A dredging hood hangs on two arms, each a pair of these parts 28 mm apart. Origin at the hood's pivot; x forward, z up.

- Pivot: a steel boss 38 mm across passes through both.
- Cylinder: its rod eye sits between them on a 20 mm pin at (268, 67). It pushes with 20.1 kN and pulls with 12.3 kN a pair.
- Hood: steel plate, 125 mm outside radius about (306, −78). From (243.5, 30) its top runs straight, rising forward at 30 degrees for 83 mm.
- Room: with the hood raised, the cylinder points from the rod pin toward (−43, 150). Its barrel, 50 mm across, then starts 70 mm from the rod pin.
- Pivot and pin holes must line up across both arms.
- Under water, in grit. 240 a year.

The barrel settles the upper edge. It is wider than the gap between the plates, so a straight edge from the pivot to the top of the rod eye would hit it with the hood raised. The edge is scooped out there instead.

The plate is 8 mm S355, laser-cut and welded to boss and hood. At full push each plate takes half of 20.1 kN, and the pin hole bears 10,050 / (20 × 8) = 63 MPa. At the narrowest, about 10 mm of steel is left round that hole once it is reamed, and about 9 mm round the boss.

The front edge follows the hood's curve and then its straight top, which gives about 210 mm of seam. Welding pulls the plates a little, so the 20 mm hole is drilled and reamed in line afterwards. The laser cuts it at 16 mm, which leaves 2 mm a side. Cut at the full 20 mm, it would leave the reamer nothing to true up. The outline's edges are broken with a grinder, and the plate is painted.

CAD program (build123d, mm):

```python
"""Arm plate, drawn flat with x forward and y up. The hood's pivot lies at (770, 258), not at the origin."""

import functools
import math
from itertools import pairwise
from build123d import *

def sin(a):
    return math.sin(math.radians(a))


def cos(a):
    return math.cos(math.radians(a))


PLATE = 8
CUT_PLAY = 0.3  # of a turned piece in a laser-cut hole
PIVOT = (770, 258)
ROD_PIN = (1038, 325)
ARM = [(735, 228, 28), (850, 218, 200), (990, 146), (1080, 290), (1072, 330, 10), (1036, 354, 22), (960, 268, 130), (830, 261, 150), (742, 302, 28)]
PIN_HOLE = 16  # as the laser cuts it; drilled and reamed to 20 in line after welding
BOSS_D = 38
AUGER = (1076, 180)
HOOD_R = 125
HOOD_TILT = 30
HOOD_TOP = 83
LIP_REACH = 138


def outline(*corners):
    """A polygon; a corner's third number is its radius."""
    if sum(a[0] * b[1] - a[1] * b[0] for a, b in pairwise([*corners, corners[0]])) < 0:
        corners = corners[::-1]
    with BuildSketch() as shape:
        Polygon(*[c[:2] for c in corners], align=None)
        for x, y, *radius in corners:
            if radius:
                fillet(shape.vertices().sort_by_distance((x, y, 0))[0], radius[0])
    return shape.sketch


def discs(d, *centres):
    with BuildSketch() as shape:
        with Locations(*centres):
            Circle(d / 2)
    return shape.sketch


def hood_section(reach=LIP_REACH):
    """The hood's outside, about the auger's axis."""
    crest = Vector(-sin(HOOD_TILT), cos(HOOD_TILT)) * HOOD_R
    brow = crest + Vector(cos(HOOD_TILT), sin(HOOD_TILT)) * HOOD_TOP
    with BuildSketch() as section:
        with BuildLine():
            ThreePointArc(crest, (-HOOD_R, 0), (0, -HOOD_R))
            Polyline((0, -HOOD_R), (reach, -HOOD_R), (reach, 3 - HOOD_R), brow, crest)
        make_face()
    return section.sketch


@functools.cache
def make_arm_plate():
    with BuildPart() as arm:
        with BuildSketch():
            add(outline(*ARM))
            with Locations(AUGER):
                add(hood_section(), mode=Mode.SUBTRACT)
            add(discs(BOSS_D + CUT_PLAY, PIVOT), mode=Mode.SUBTRACT)
            add(discs(PIN_HOLE, ROD_PIN), mode=Mode.SUBTRACT)
        extrude(amount=PLATE)
    return arm.part


result = make_arm_plate()
```
